The root end of a drone's plug-in arm is a thin carbon tube, 35 mm outside and 33 mm inside, and it needs an end piece that holds an electrical connector and takes the arm's locking screw. With the tube's end as datum: the connector's face lies 1 mm outside. Its collar is 24 mm across and 2 mm thick, its body 20 mm with a key 2 mm wide and 1.5 mm high, and a circlip grips 11 mm behind the face. The key points sideways on some arms and down on others. The arm stops on a shoulder with a 33 mm bore, inside a 35.1 mm socket. An M4 screw enters from above 6 mm inside the tube and ends 11.15 mm from the axis. Thrust presses the tube's end sideways with 520 N, and lifting the aircraft by one arm pulls with 245 N. Yearly need: 120.

A 1 mm carbon wall can hold neither a thread nor a side load of 520 N at a cut end. A solid ring inside gives both, so this is a 6061 ring turned from bar, 32.8 mm across, and bonded in over 10 mm. The pull of 245 N puts only 0.24 MPa on that bond.

A lip 1 mm thick covers the tube's edge and takes the stop, so the carbon never hits the shoulder. At 34.6 mm it stays under the tube's own size, so it does not rub in the socket.

The M4 thread runs through 6.35 mm of wall. The screw engages about 5 mm of it and ends 1.15 mm short of the connector.

The bore is 20.1 mm, with a recess for the collar. The ring is 11 mm long in all, so collar and circlip trap the connector between them. Two broached keyways, a quarter turn apart, let one part serve both kinds of arm.

CAD program (CadQuery, mm):

```python
"""Arm ferrule. Bonded into the tube's root with its thread under the tube's hole; it takes the lock screw, and holds the plug between its collar and its circlip. z = 0 is the tube's end."""

import cadquery as cq

EDGE = 0.3
LEAD_IN = 0.5
TUBE_D = 35
TUBE_ROOT = -443
PLUG_D, LIP_D, LIP_T = 32.8, 34.6, 1  # the ferrule is bonded in the tube; its lip stays under the tube's size
FERRULE_L = 10
LOCK_AT = TUBE_ROOT + 6
INSERT_D = 20
INSERT_KEY = (2, 1.5)
INSERT_PLAY = 0.1
INSERT_COLLAR = (24, 2)
KEY_TURNS = {1: 0, -1: -90}  # an arm's connector is keyed by the hand of its upper rotor, so that it fits no corner of the other hand

INSERT_BORE, INSERT_RECESS = INSERT_D + INSERT_PLAY, INSERT_COLLAR[0] + 2 * LEAD_IN

lip, plug, bore = LIP_D / 2, PLUG_D / 2, INSERT_BORE / 2
recess, shoulder = INSERT_RECESS / 2, INSERT_COLLAR[1] - LIP_T
body = (
    cq.Workplane("XZ")
    .polyline([(recess + EDGE, -LIP_T), (lip - EDGE, -LIP_T), (lip, EDGE - LIP_T), (lip, 0), (plug, 0), (plug, FERRULE_L - LEAD_IN), (plug - LEAD_IN, FERRULE_L),
               (bore + EDGE, FERRULE_L), (bore, FERRULE_L - EDGE), (bore, shoulder), (recess, shoulder), (recess, EDGE - LIP_T)])
    .close()
    .revolve(360, (0, 0), (0, 1))
)

# a seat with a keyway at each of the turns
wide, high = INSERT_KEY
seat = cq.Workplane("XY").circle(bore).extrude(FERRULE_L, both=True)
keyway = cq.Workplane("XY").box(bore + high, wide + INSERT_PLAY, 2 * FERRULE_L, centered=(False, True, True))
for turn in KEY_TURNS.values():
    seat = seat.union(keyway.rotate((0, 0, 0), (0, 0, 1), turn))

lock_hole = cq.Workplane("XZ", origin=(0, 0, LOCK_AT - TUBE_ROOT)).circle(2).extrude(-TUBE_D)  # M4

result = body.cut(seat).cut(lock_hole)
```
